The battery of a robotic mower lies in a bay that is closed from below. Something has to keep the pack from rattling against the bay's roof.

- Pack: 680 g, 112 × 76 mm seen from above.
- Gap from the pack's top to the roof: 4.5 mm.
- A plug with a Ø21 flange hangs from the roof, 30 mm to the side of the pack's centre and 22 mm forward. It floats and must stay free.
- The pack comes out for service, and this piece should come with it.
- Damp and constant vibration, year after year.
- 30,000 a year.

A soft spring that fills a 4.5 mm gap is all that is needed, and closed-cell foam does that without soaking up water. It is cut from 6 mm sheet on a steel-rule die, the cheapest tool for a flat shape.

Squeezed from 6 to 4.5 mm, the foam is compressed by 25%. It keeps pressing while the gap varies by a few tenths.

The pad is 30 × 50 mm and sits in the middle of the pack, so it presses evenly. The plug's flange begins 30 − 10.5 = 19.5 mm from the centre line and the pad ends at 15, which leaves 4.5 mm. Corners of R3 are less likely to peel. Glued to the pack, it comes out with it.

CAD program (build123d, mm):

```python
"""Battery pad."""

import math
from build123d import *

DRAFT = 1
BATTERY_PAD, BATTERY_PAD_T = (-15, 15, -25, 25, 3), 6


def outline(*corners):
    """A polygon through (x, y) or (x, y, corner radius)."""
    with BuildSketch() as sketch:
        Polygon(*[c[:2] for c in corners], align=None)
        for corner in corners:
            if len(corner) > 2 and corner[2]:
                fillet(sketch.vertices().sort_by_distance((*corner[:2], 0))[0], corner[2])
    face = sketch.face()
    return face if face.normal_at().Z > 0 else -face


def oblong(x0, x1, y0, y1, radius=0):
    return outline((x0, y0, radius), (x1, y0, radius), (x1, y1, radius), (x0, y1, radius))


def prism(sketch, start, end, draft=DRAFT, on=Plane.XY):
    """The sketch drawn from start to end along the plane's normal, narrowing by the draft."""
    solids, way = [], on.z_dir * math.copysign(1, end - start)
    for face in sketch.faces():
        solid = Solid.extrude(on.offset(start) * face, way * abs(end - start))
        if draft:
            sides = [f for f in solid.faces() if abs(f.normal_at().dot(way)) < 0.5]
            solid = solid.draft(sides, Plane(on.offset(start).origin, z_dir=way), draft)
        solids.append(solid)
    return solids


def pad(sketch, start, end, draft=DRAFT, on=Plane.XY):
    add(prism(sketch, start, end, draft, on))


with BuildPart() as foam:
    pad(oblong(*BATTERY_PAD), 0, BATTERY_PAD_T, 0)

result = foam.part
```
